Grit carried up by a valve's gate would ruin the packing above it. This part sits at the bottom of the packing box and cleans the gate first.

The gate is a ground stainless plate, 82 × 6 mm with half-round edges, which slides up and down by 77 mm. The box is 95 × 19 mm with full-round ends and a flat floor. In the floor is an 85 × 8 mm opening, through which the gate comes up from the stock. Measured from that floor, the packing needs everything above 2 mm, and bears down on this part when the gland is tightened.

The stock is watery, pH 5 to 9, at up to 50 °C and 10.3 bar. It is worked several times a day. The yearly need is 1,500, and fitters slide each one down over the gate's top end.

A scraper has to be hard enough to lift grit yet soft enough to spare a ground plate, so I choose a hard polyurethane (TPU). It must be a polyether grade, because water at 50 °C slowly breaks down the polyester ones. At this volume it is injection moulded.

The part is a flat ring 2 mm thick that fills the 95 × 19 mm box. Its opening is 81.4 × 5.4 mm, so it presses on the gate by 0.3 mm all round and keeps touching as it wears.

Only the lower 1 mm forms the lip. Above it, a 1 mm chamfer opens toward the packing, which makes the lip more flexible and puts the scraping edge at the bottom, where the grit arrives.

The gap beside the gate in the floor is only 1 to 1.5 mm, so the floor carries the ring under the packing's load. The shape draws straight out of a mould parted at the underside, and the gate mark goes on the outer edge, away from the lip.

The part in OpenSCAD (millimetres):

```openscad
/* Wiper. */

$fn = 96;

BOX_L = 95;
BOX_W = 19;
GATE_R = 41;
GATE_T = 6;
// its lip presses on the gate and scrapes it
WIPER_T = 2;
WIPER_LIP = 1;
WIPER_GRIP = 0.3;

eps = 0.01;

module slot(length, width) {
    hull()
        for (side = [-1, 1])
            translate([side * (length - width) / 2, 0])
                circle(d = width);
}

module packing_ring(thickness, inside, outside) {
    linear_extrude(thickness)
        difference() {
            slot(BOX_L + 2 * outside, BOX_W + 2 * outside);
            slot(2 * GATE_R + 2 * inside, GATE_T + 2 * inside);
        }
}

// Flares the opening at 45 degrees from the lip up to the top face
module lip_chamfer() {
    r = GATE_T / 2 - WIPER_GRIP;
    depth = WIPER_T - WIPER_LIP;
    hull()
        for (side = [-1, 1])
            translate([side * (GATE_R - GATE_T / 2), 0, WIPER_LIP - eps])
                cylinder(h = depth + 2 * eps, r1 = r - eps, r2 = r + depth + eps);
}

module wiper() {
    difference() {
        packing_ring(WIPER_T, -WIPER_GRIP, 0);
        lip_chamfer();
    }
}

wiper();
```
